At a robot's wrist, a turning shaft must carry two parallel side plates with the hand's tilting servo between them. This part joins the plates to the shaft. Two a year.

Datum: the shaft's axis and its front end.

- The shaft is 9.99 mm across. A 4.1 mm cross hole goes through it 8 mm behind its end, upright when the wrist stands level.
- The plates' inner faces stand 24 mm to each side. Each plate has two M4 screws, 8 mm behind the shaft's end: one 1 mm above the axis, one 11 mm below.
- A fixed encoder stands 28 mm behind the shaft's end.
- When the hand tilts fully down, the servo's case comes up to 17.2 mm below the axis.
- When the hand tilts fully up, its neck stands 1.5 mm ahead of the shaft's end.
- A clip for a 4 mm cable, with 2.4 mm thick tabs, is to be held on top.
- Torque: 5.1 N m peak, either way. The hand lifts 1 kg.
- Indoor dust; hand tools only.

The plates' lower screws need depth below the shaft, and the tilting servo limits it, so the block is uneven about the axis: 16 mm below and 11 mm above. That clears the servo's case by 1.2 mm and still has room for the lower side screws.

I mill it from 6061-T6, 48 mm wide to suit the plates and 16 mm thick. Its front is flush with the shaft's end, which leaves 12 mm to the encoder and 1.5 mm to the hand's neck. The shaft's bore is reamed to 10 mm, so that the fork doesn't rock.

One M4 bolt from the top does two jobs: it holds the cable clip and drives the fork through the shaft's cross hole. The hole is 4.1 mm down to the axis and threaded below the shaft. At 5.1 N m the bolt sees 510 N at each side of the shaft, about 66 MPa on its thread core.

Each side has two M4 threads, 8 mm deep, for the plates.

The model, in build123d:

```python
"""Fork block. The origin is on the shaft's axis, 8 mm behind its front end; x runs across, y up and z rearward along the shaft. The tilting servo swings through below."""

from build123d import *

ROLL_Z = 91
ROLL_BEARING = (10, 19, 5)
FORK_X = (-606, -590)
FORK_W = 48
FORK_Z = (75, 102)
FORK_SCREWS = (80, 92)
THREAD = {2.5: (0.45, 2.9, 2, 5, 2), 3: (0.5, 3.4, 2.5, 5.5, 2.4), 4: (0.7, 4.5, 3, 7, 3.2),
          5: (0.8, 5.5, 4, 8, 4.7), 6: (1, 6.6, 5, 10, 5.2), 8: (1.25, 9, 6, 13, 6.8)}
X, Y, Z = Vector(1, 0, 0), Vector(0, 1, 0), Vector(0, 0, 1)
BASE = (Align.CENTER, Align.CENTER, Align.MIN)
CUT = Mode.SUBTRACT


def holes(d, points):
    """Round holes in the open sketch."""
    with Locations(*points):
        Circle(d / 2, mode=CUT)


def rod(d, length, points, along=Z, mode=Mode.ADD):
    with Locations(*[Plane(p, z_dir=along).location for p in points]):
        Cylinder(d / 2, length, align=BASE, mode=mode)


def drill(d, depth, points, along=-Z):
    rod(d, depth, points, along, CUT)


def drill_blind(d, depth, points, along=-Z):
    """A hole that ends in the drill's point."""
    drill(d, depth, points, along)
    with Locations(*[Plane(Vector(p) + along * depth, z_dir=along).location for p in points]):
        Cone(d / 2, 0, 0.3 * d, align=BASE, mode=CUT)


def tap(d, depth, points, along=-Z):
    """A blind thread, drilled three pitches deeper."""
    pitch = THREAD[d][0]
    drill_blind(d - pitch, depth + 3 * pitch, points, along)
    drill(d, depth, points, along)


thick, (low, high) = FORK_X[1] - FORK_X[0], [z - ROLL_Z for z in FORK_Z]
with BuildPart() as fork:
    with BuildSketch():
        with Locations((0, (low + high) / 2)):
            RectangleRounded(FORK_W, high - low, 2)
        holes(ROLL_BEARING[0], [(0, 0)])
    extrude(amount=thick / 2, both=True)
    drill(4, high - low, [(0, high, 0)], -Y)
    drill(4.1, high, [(0, high, 0)], -Y)
    for side in (-1, 1):
        tap(4, 8, [(side * FORK_W / 2, z - ROLL_Z, 0) for z in FORK_SCREWS], -side * X)

result = fork.part
```
